Carries the motor that rolls a robot's forearm by a toothed belt, and lets the belt be tightened. Datum: motor axis; x points to the driven axle, 76 mm away.
- Motor: 60 mm square flange, Ø50 pilot, four M4 clearance holes on a Ø70 circle at 45°.
- Housing: four posts, Ø16, with M5 threads at x ±18, y ±46, in front of the motor's flange.
- Belt pull up to 160 N, about 20 mm ahead of the flange. Adjustment needed: 2 mm either way.
- A clamp for five cables, footprint 14 × 25, needs a seat at x 35, y 43; its two M4 screws are 16 apart in y.
- A cable bush of Ø61 stands on the driven axis, level with the flange.
- Dry, closed housing. 300 a year.

The motor has to slide away from the driven axle to tighten the belt and then stay put, and the cable clamp needs a foothold near it. One flat plate does both. I cut it by laser from 4 mm S235 and zinc plate it; a milled bracket would add cost and no function.

The posts' M5 screws pass through slots 9.5 × 5.5 along x, which gives the 2 mm each way. A Ø50.2 hole centres the motor's pilot. The motor's screws go into four tapped M4 holes, so no nuts are needed in front, where the belt runs; 4 mm of steel holds almost six turns.

The body is 66 × 112. At one corner it widens by 9 mm into an ear with two more M4 threads, to back the cable clamp. Below the ear the edge stays at x 33, so it clears the cable bush by more than 10 mm even with the motor pushed fully over.

CAD program (CadQuery, mm):

```python
"""Roll motor plate."""

import cadquery as cq

MOTOR_PILOT, MOTOR_PCD, MOTOR_M = 50, 70, 4
MOTOR_PLATE = 4
PLATE_4_SCREWS = [(18, 46), (-18, 46), (-18, -46), (18, -46)]
CLEAR = 5.5

ROLL_CLAMP_AT = (35, 43)
ROLL_CLAMP_SCREWS = [(0, -8), (0, 8)]
ROLL_CLAMP_M = 4

piece = (
    cq.Workplane("XY")
    .polyline([(-33, -56), (33, -56), (33, 20), (42, 29), (42, 56), (-33, 56)])
    .close()
    .extrude(MOTOR_PLATE)
)
piece = piece.edges("|Z").edges("not (<X or <Y)").fillet(4)
piece = piece.edges("|Z").edges("<X or <Y").fillet(10)

piece = piece.faces(">Z").workplane(origin=(0, 0, 0)).hole(MOTOR_PILOT + 0.2)

# Slots along x tension the belt.
piece = (
    piece.faces(">Z").workplane(origin=(0, 0, 0))
    .pushPoints(PLATE_4_SCREWS)
    .slot2D(CLEAR + 4, CLEAR)
    .cutThruAll()
)

# motor screws
piece = (
    piece.faces(">Z").workplane(origin=(0, 0, 0))
    .polarArray(MOTOR_PCD / 2, 45, 360, 4)
    .hole(MOTOR_M)
)

# lead clamp screws
piece = (
    piece.faces(">Z").workplane(origin=(*ROLL_CLAMP_AT, 0))
    .pushPoints(ROLL_CLAMP_SCREWS)
    .hole(ROLL_CLAMP_M)
)

result = piece
```
